- This piece lies between a maki roller's folding deck and its stand. It supports the deck's moving trays while they lie open, and carries a guard at each end.
- Datum: x from mid-width, y rearward from the front hinge, z from the counter.
- Below: stand ledges, flat top at z 65.5, x 94 to 113, y 2 to 32.
- Above: fixed tray and open moving trays, undersides at z 68.5. Front tray y -39 to -0.5, middle 22.5 to 43.5, rear 44.5 to 62.
- The middle tray has a flange hanging at y 41 to 43.5, up to x ±119.
- M5 studs come down at (±121, 17) and (±106, 11), with weld collars 6.5 across and 0.8 high. 4 mm dowels at (±97.5, 11). The fixed tray has a 6.1 mm hole at (0, 11).
- Guards: two M3 screws each, at (y, z) -1.3, 85.3 and 10.3, 82.7. The trays' hinges reach x ±134 forward of y 19 and ±136 behind it; lever arms pass at x ±146.
- A hand presses with 30 N on the front tray's food plate, as far out as y -53.
- Wet; 200 a year.

The gap between ledge and trays is 3 mm, so the bed is 3 mm stainless 304, laser-cut with both ends bent up.

A strip runs under the fixed tray. At each end it widens into rests: forward to y -14 for the front tray, and back to y 37 for the middle one, which stops short of that tray's flange. The rear tray rests on a narrow rail to y 52. The rail starts at x 120.5, so it passes the flange's end by 1.5 mm.

The upturned cheeks have their inner faces at x ±135 and are tapped M3 for the guards. That leaves 8 mm between cheek and lever arm.

The stud holes are 6 mm, countersunk to 9, so the weld collars don't hold the fixed tray off the bed. The dowels pass freely in 4.5 mm holes, since they place other pieces. A 5 mm hole in the middle drains the strip.

The model, in FreeCAD:

```python
"""Bed."""

from math import cos, radians, sin, tan

import FreeCAD as App
import Part
from FreeCAD import Vector

LIGHT = 1.5  # clips, end brackets
THIN = 2.5  # carriers, closing links
THICK = 3  # base, bed, apron, rear support, lifting links
THICK_BEND = 4  # inside radius in 3 mm; thinner sheet is bent at one thickness
DECK_Z = 80
PITCH = 22
PLATE_T = 9
DRAIN_D = 5
LAYER_GAP = 1
OUTER_X = 131
MIDDLE_X = OUTER_X - THIN - LAYER_GAP
INNER_X = MIDDLE_X - THIN - LAYER_GAP
FLOOR_Z = -PLATE_T - THIN  # underside, from the food face
FLOOR_GAP = 0.5
FLANGE_RELIEF = 2.5
MIDDLE_FLANGE_X = INNER_X - THIN - FLANGE_RELIEF  # runs out to the bends of the ends
EAR_R = 5.5
BED_STUD, BASE_STUD = (121, 17), (106, PITCH / 2)  # M5 weld studs, close to the hinges that pull the fixed carrier up
STUD_HOLE, STUD_SINK = 6, 9
DOWEL_X = 97.5
DOWEL_CLEAR = 4.5
NARROW_CLIP_Y = PITCH / 2
BED_Z = DECK_Z + FLOOR_Z - THICK
BED_ROOT = BED_Z + THICK + THICK_BEND
CHEEK_X = 135
PAD_X, PAD_FRONT, PAD_MIDDLE, PAD_REAR, STRIP_FRONT = 96, -14, 37, 52, 4
RAIL_X = (MIDDLE_FLANGE_X + LIGHT, MIDDLE_X + LAYER_GAP)  # the rear carrier's rest passes outside the middle one's flange
CHEEK_FRONT, CHEEK_ROOT, CHEEK_REAR, CHEEK_R = -9, 0, 18, 3
CHEEK_FRONT_Z, CHEEK_REAR_Z = 91, 86
BRACKET_AT, BRACKET_TILT = (4.5, 84), -13
BRACKET_SCREWS = 12
ARM_X = 146
M3 = 3


def turned(point, angle, about=(0, 0)):
    """A side view's point, given from `about` and turned by `angle`."""
    c, s = cos(radians(angle)), sin(radians(angle))
    return (about[0] + c * point[0] - s * point[1], about[1] + s * point[0] + c * point[1])


BRACKET_HOLES = [turned((s * BRACKET_SCREWS / 2, 0), BRACKET_TILT, BRACKET_AT) for s in (-1, 1)]
SIDES = (1, -1)
STUDS = [(side * x, y) for x, y in (BED_STUD, BASE_STUD) for side in SIDES]
DOWELS = [(side * DOWEL_X, PITCH / 2) for side in SIDES]


def outline(*corners):
    """A polygon through (u, v) or (u, v, corner radius)."""
    points = [Vector(c[0], c[1], 0) for c in corners]
    ends, arcs = [], []
    for i, c in enumerate(corners):
        p = points[i]
        if len(c) == 2:
            ends.append((p, p))
            arcs.append(None)
            continue
        r = c[2]
        back = (points[i - 1] - p).normalize()
        ahead = (points[(i + 1) % len(points)] - p).normalize()
        half_angle = back.getAngle(ahead) / 2
        reach = r / tan(half_angle)
        start, end = p + back * reach, p + ahead * reach
        middle = p + (back + ahead).normalize() * (r / sin(half_angle) - r)
        ends.append((start, end))
        arcs.append(Part.Arc(start, middle, end).toShape())
    edges = []
    for i, arc in enumerate(arcs):
        if arc:
            edges.append(arc)
        edges.append(Part.LineSegment(ends[i][1], ends[(i + 1) % len(ends)][0]).toShape())
    return Part.Face(Part.Wire(edges))


def bed_floor():
    """What lies flat between the cheeks' bends: a strip under the fixed carrier, and rests before and behind it at each end."""
    pad_end, (rail, rail_end), root = INNER_X - THIN, RAIL_X, CHEEK_X - THICK_BEND
    half = [(PAD_X, STRIP_FRONT, THIN), (PAD_X, PAD_FRONT, THIN), (pad_end, PAD_FRONT, THIN), (pad_end, CHEEK_ROOT, THIN), (root, CHEEK_ROOT),
            (root, CHEEK_REAR), (rail_end, CHEEK_REAR, LIGHT), (rail_end, PAD_REAR, THIN), (rail, PAD_REAR, THIN), (rail, PAD_MIDDLE, THIN),
            (PAD_X, PAD_MIDDLE, THIN), (PAD_X, PITCH - FLOOR_GAP, THIN)]
    return outline(*half, *[(-c[0], *c[1:]) for c in reversed(half)])


def bed_cheek():
    return outline((CHEEK_ROOT, BED_ROOT), (CHEEK_REAR, BED_ROOT), (CHEEK_REAR, CHEEK_REAR_Z, CHEEK_R), (CHEEK_FRONT, CHEEK_FRONT_Z, CHEEK_R), (CHEEK_FRONT, DECK_Z + THIN, CHEEK_R), (CHEEK_ROOT, DECK_Z - EAR_R))


floor = bed_floor().translated(Vector(0, 0, BED_Z)).extrude(Vector(0, 0, THICK))

bend_x = CHEEK_X - THICK_BEND
bend_section = Part.Face(Part.makePolygon([
    Vector(bend_x, CHEEK_ROOT, BED_Z),
    Vector(bend_x, CHEEK_REAR, BED_Z),
    Vector(bend_x, CHEEK_REAR, BED_Z + THICK),
    Vector(bend_x, CHEEK_ROOT, BED_Z + THICK),
    Vector(bend_x, CHEEK_ROOT, BED_Z),
]))
bend = bend_section.revolve(Vector(bend_x, 0, BED_ROOT), Vector(0, -1, 0), 90)

side_view = App.Placement(Vector(CHEEK_X, 0, 0), App.Rotation(Vector(1, 1, 1), 120))  # u along y, v along z
cheek = bed_cheek().transformed(side_view.toMatrix()).extrude(Vector(THICK, 0, 0))

end = bend.fuse(cheek)
bed = floor.multiFuse([end, end.mirror(Vector(0, 0, 0), Vector(1, 0, 0))]).removeSplitter()

holes = []
sink_depth = (STUD_SINK - STUD_HOLE) / 2
for x, y in STUDS:
    holes.append(Part.makeCylinder(STUD_HOLE / 2, THICK + 2, Vector(x, y, BED_Z - 1)))
    # takes the stud's weld flange
    holes.append(Part.makeCone(STUD_HOLE / 2, STUD_SINK / 2, sink_depth, Vector(x, y, BED_Z + THICK - sink_depth)))
for x, y in DOWELS:
    holes.append(Part.makeCylinder(DOWEL_CLEAR / 2, THICK + 2, Vector(x, y, BED_Z - 1)))
# drain, under the hole in the middle of the fixed tray
holes.append(Part.makeCylinder(DRAIN_D / 2, THICK + 2, Vector(0, NARROW_CLIP_Y, BED_Z - 1)))
for y, z in BRACKET_HOLES:
    holes.append(Part.makeCylinder(M3 / 2, 2 * ARM_X, Vector(-ARM_X, y, z), Vector(1, 0, 0)))
for hole in holes:
    bed = bed.cut(hole)

result = bed.removeSplitter()
Part.show(result)
```
